This piece joins a press-transfer gripper frame to its mounting shank. It holds the frame's cross tube so that a fitter can slide it, turn it and lock it again. Datum: the tube's axis, at mid-length.

- Tube: aluminium, 25 h9, 3 mm wall, horizontal.
- Shank: its flat face stands 38 mm behind the axis. It has four M6 threads, 12 deep, at 22.5 mm to each side and 7 mm above and below. Two 6 mm dowels stand 7 mm proud, 34 mm to each side at axis height.
- The shank's screws are driven from the tube's side with a ball-end key.
- Twist about the tube: up to 37 Nm, without slip.
- Neighbours on the tube come within 55 mm of the middle on either side.
- Oily press shop; reset often with hand tools.
- 400 a year.

The tube must be free to slide and turn, then hold 37 Nm, so I bore a 25.02 mm seat and slit it 3 mm wide to the front. One M8 screw, 21 mm from the axis, draws it shut. At 10 Nm it pulls about 6.2 kN, and the walls lever that up on the tube; I expect 70 Nm before slip, to be tested. The close seat keeps the walls from bending far before they grip.

The neck is 22 mm wide. With its 6.5 mm root radii it leaves room for the heads of the four flange screws, and a ball-end key gets past the tube. The flange is 12 mm thick and 84 wide, tapering to its ears, which hold the dowels. One dowel hole is round. The other is a slot, 6 x 6.6, so a small error in pitch can't stop assembly.

It is milled from 6061-T6 and anodised. At 400 a year a casting die isn't worth having.

The part in OpenSCAD (millimetres):

```openscad
// Middle clamp. Its origin lies on the cross tube's axis; the shank is at -x.

$fn = 96;
eps = 0.01;

LEAD = 0.5;
CLEAR = [[4, 4.5], [6, 6.6], [8, 9]];
COUNTERBORE = [[4, 7.4], [6, 11], [8, 14]];
DRILL_POINT = 140;
REAMING = 0.2;
TUBE_D = 25;
SLIT = 3;
SEAT_PLAY = 0.02;  // over the largest tube: the seats are bored F7, so the walls bend little as the screw takes this up
TUBE_SEAT = TUBE_D + SEAT_PLAY;
// thread, distance from the bore, depth of the counterbore
CLAMP_SCREW = 8;
CLAMP_SCREW_AT = 21;
CLAMP_SINK = 9;
// middle clamp
NECK_W = 22;
NECK_L = 31;
NECK_R = 3;
NECK_ROOT_R = 6.5;
FLANGE_AT = 38;  // from the cross tube to the joint with the shank
FLANGE_T = 12;
FLANGE_W = 84;
FLANGE_H = 34;
FLANGE_TOP = 24;
FLANGE_EAR = 11;
// a ball-end key reaches them past the cross tube
FLANGE_SCREW = 6;
FLANGE_SCREW_Y = 22.5;
FLANGE_SCREW_Z = 7;
DOWEL_D = 6;
DOWEL_L = 14;
DOWEL_Y = 34;
DOWEL_SLOT = 0.6;  // one dowel locates the middle clamp; the other only clocks it, in a slot so much longer than wide
DOWEL_DEPTH = DOWEL_L / 2 + 0.5;

FROM_X = [0, -90, 0];

function point_height(d) = d / 2 / tan(DRILL_POINT / 2);

// The hole tools open at z = 0 and go down.
module drilled(d, depth) {
    rotate_extrude()
        polygon([[0, eps], [0, -depth - point_height(d)], [d / 2, -depth], [d / 2, eps]]);
}

module sunk(d, depth) {
    translate([0, 0, -depth])
        cylinder(d = d, h = depth + eps);
}

module lead_in(d, size = LEAD) {
    translate([0, 0, -2 * size])
        cylinder(r1 = d / 2 - size, r2 = d / 2 + size + eps, h = 2 * size + eps);
}

module stretched(length) {
    hull()
        for (side = [-1, 1])
            translate([0, side * length / 2, 0])
                children();
}

module dowel_hole(slot = 0) {
    stretched(slot) sunk(DOWEL_D, DOWEL_DEPTH);
    drilled(DOWEL_D - REAMING, DOWEL_DEPTH + 1);
    stretched(slot) lead_in(DOWEL_D);
}

// For a screw that draws a slit shut: counterbored and clear on this side, tapped beyond the slit.
module pinch_hole(across) {
    sunk(lookup(CLAMP_SCREW, COUNTERBORE), CLAMP_SINK);
    sunk(lookup(CLAMP_SCREW, CLEAR), across / 2);
    sunk(CLAMP_SCREW, across + eps);
}

// The lozenge that shank and middle clamp share.
module flange_outline() {
    half = [
        [FLANGE_W / 2, -FLANGE_EAR / 2],
        [FLANGE_W / 2, FLANGE_EAR / 2],
        [FLANGE_TOP / 2, FLANGE_H / 2],
        [-FLANGE_TOP / 2, FLANGE_H / 2]
    ];
    polygon(concat(half, [for (p = half) -p]));
}

module plan() {
    offset(r = -NECK_ROOT_R) offset(delta = NECK_ROOT_R) {
        translate([-FLANGE_AT, -FLANGE_W / 2])
            square([FLANGE_T, FLANGE_W]);
        offset(r = NECK_R) offset(delta = -NECK_R)
            translate([-FLANGE_AT, -NECK_W / 2])
                square([FLANGE_AT + NECK_L, NECK_W]);
    }
}

difference() {
    intersection() {
        linear_extrude(FLANGE_H + 2 * eps, center = true)
            plan();
        rotate([90, 0, 90])
            linear_extrude(2 * (FLANGE_AT + eps), center = true)
                flange_outline();
    }

    // seat of the cross tube
    rotate([90, 0, 0])
        cylinder(d = TUBE_SEAT, h = NECK_W + 2 * eps, center = true);
    for (side = [-1, 1])
        translate([0, side * NECK_W / 2, 0])
            rotate([-side * 90, 0, 0])
                lead_in(TUBE_SEAT);

    translate([CLAMP_SCREW_AT, 0, FLANGE_H / 2])
        pinch_hole(FLANGE_H);
    translate([0, -NECK_W / 2 - eps, -SLIT / 2])
        cube([NECK_L + eps, NECK_W + 2 * eps, SLIT]);

    for (y = [-1, 1], z = [-1, 1])
        translate([-FLANGE_AT, y * FLANGE_SCREW_Y, z * FLANGE_SCREW_Z])
            rotate(FROM_X)
                sunk(lookup(FLANGE_SCREW, CLEAR), FLANGE_T + eps);

    translate([-FLANGE_AT, -DOWEL_Y, 0])
        rotate(FROM_X)
            dowel_hole();
    // the second dowel's slot, and its lead-in
    translate([-FLANGE_AT, DOWEL_Y, 0])
        rotate(FROM_X)
            dowel_hole(DOWEL_SLOT);
}
```
